- Carries torque from a cup-shaped wheel to the next gear of a servo, turning on a fixed pin.
- Datum: the lower thrust face, on the pin's axis.
- Pin: hardened steel, 1.99 mm. Upper thrust face at 4.75 mm.
- Cup wheel: floor from 0 to 2.2 mm, to be joined rigidly to this pinion.
- Driven wheel: 35 teeth, module 0.4, 20 degrees, shift -0.4, teeth 0.05 mm thin, 9.0 mm away, from 2.6 to 4.6 mm. Ratio 3.5:1.
- 0.12 N m at stall, both directions; 930 rpm.
- Greased for life.
- The shop cannot hone bores under 3 mm.
- 30,000 a year.

Ten teeth give the ratio, with +0.4 shift to suit the wheel and limit undercut. The tooth load is 0.12 / 0.002 = 60 N on a 2 mm face, about 1,490 MPa of contact stress. Quenched and tempered steel first yields near 1,250, so the pinion is hobbed from 16MnCr5 and case-hardened.

It is 4.6 mm long, which leaves 0.15 mm of float. The lower 2.2 mm has its teeth turned down to 4.12 mm. These shortened teeth key the cup wheel, 0.02 mm tight, and the shoulder above them sets its height.

The bore is reamed to 2.02 mm, 0.03 over the pin. Hardening and the press fit both close it a little and it cannot be honed, so it is gauged after the quench and again after the press. Under the tooth roots 0.65 mm of metal remains.

CAD program (FreeCAD, mm):

```python
"""Second pinion, drawn upside down: z = 0 is its upper end in the servo, and the end that rests on the lower thrust face is at z = 4.6."""

import math
import FreeCAD as App
import Part
from FreeCAD import Vector

UPPER_SEAM = 23.5
LEAD_IN = 0.3
DECK = UPPER_SEAM
PRESSURE_ANGLE = 20
BACKLASH = 0.01
PINION_2 = (0.4, 10, 0.4, BACKLASH)
FACE_1 = 1
FACE_2 = 1.3
FACE_3 = 2
OUTPUT_FACE = 4
STUB_2 = (4.1, 3.6)
CUP_FLOOR = 2.2
STUB_PRESS = 0.02
END_PLAY = 0.05
GEAR_GAP = 0.4
EDGE = 0.1
PINION_BORE = 2.02  # as reamed, before the quench and the wheel's press close it; too small to hone
BUSH_FLANGE_T = 0.25
GEAR_1_Z = DECK + BUSH_FLANGE_T
WHEEL_2_Z = GEAR_1_Z + FACE_1 + GEAR_GAP
PINION_3_Z = WHEEL_2_Z + FACE_2 + GEAR_GAP
OUTPUT_Z = PINION_3_Z + END_PLAY
OUTPUT_TOP = OUTPUT_Z + OUTPUT_FACE
GEAR_TOP = OUTPUT_TOP + GEAR_GAP + FACE_3
PINION_2_Z = OUTPUT_TOP - CUP_FLOOR
PINION_2_L = GEAR_TOP - PINION_2_Z


def polar(radius, angle):
    return Vector(radius * math.cos(angle), radius * math.sin(angle), 0)


def tip_diameter(gear):
    module, teeth, shift, _ = gear
    return module * (teeth + 2 + 2 * shift)


def gear_outline(gear):
    """Involute teeth, the first on +x."""
    module, teeth, shift, backlash = gear
    pressure, pitch_r = math.radians(PRESSURE_ANGLE), module * teeth / 2
    base_r = pitch_r * math.cos(pressure)
    tip_r = tip_diameter(gear) / 2
    root_r = pitch_r - module * (1.25 - shift)
    thickness = module * (math.pi / 2 + 2 * shift * math.tan(pressure)) - backlash

    def involute(radius):
        angle = math.acos(min(1, base_r / radius))
        return math.tan(angle) - angle

    def flank(middle, side, radius):
        return polar(radius, middle + side * (thickness / 2 / pitch_r + involute(pitch_r) - involute(radius)))

    foot_r, step = base_r if base_r > root_r + 0.1 else root_r, 2 * math.pi / teeth
    radii = (foot_r, (foot_r + tip_r) / 2, tip_r)
    curves = []
    for middle in (k * step for k in range(teeth)):
        if foot_r > root_r:
            curves.append(Part.LineSegment(flank(middle, -1, root_r), flank(middle, -1, foot_r)))
        curves.append(Part.Arc(*(flank(middle, -1, r) for r in radii)))
        curves.append(Part.Arc(flank(middle, -1, tip_r), polar(tip_r, middle), flank(middle, 1, tip_r)))
        curves.append(Part.Arc(*(flank(middle, 1, r) for r in reversed(radii))))
        if foot_r > root_r:
            curves.append(Part.LineSegment(flank(middle, 1, foot_r), flank(middle, 1, root_r)))
        curves.append(Part.Arc(flank(middle, 1, root_r), polar(root_r, middle + step / 2), flank(middle + step, -1, root_r)))
    return Part.Face(Part.Wire([curve.toShape() for curve in curves]))


def section(points):
    """Half the section of a round piece, as (diameter, z)."""
    # drawn on +y, between two teeth, so that the seam of the turned faces crosses no tooth
    corners = [Vector(0, d / 2, z) for d, z in points]
    return Part.Face(Part.makePolygon(corners + corners[:1]))


def pinion_blank(gear, length, stub, stub_length):
    """A pinion's outside as (diameter, z), from the top down; its upper end is turned down to enter the wheel."""
    tip = tip_diameter(gear)
    spigot, shoulder = stub[0] + STUB_PRESS, length - stub_length
    return [(spigot - 2 * EDGE, length), (spigot, length - LEAD_IN), (spigot, shoulder), (tip, shoulder), (tip, 0)]


gear = PINION_2
length = PINION_2_L
bore = PINION_BORE
stub = STUB_2
stub_length = CUP_FLOOR

turned, outside = pinion_blank(gear, length, stub, stub_length)[:3], tip_diameter(gear) + 1
origin, axis = Vector(0, 0, 0), Vector(0, 0, 1)

part = gear_outline(gear).extrude(Vector(0, 0, length))
part = part.cut(section([*turned, (outside, turned[-1][1]), (outside, length)]).revolve(origin, axis, 360))
part = part.cut(section([(0, 0), (bore + 2 * EDGE, 0), (bore, EDGE), (bore, length - EDGE), (bore + 2 * EDGE, length), (0, length)]).revolve(origin, axis, 360))

result = part
Part.show(result)
```
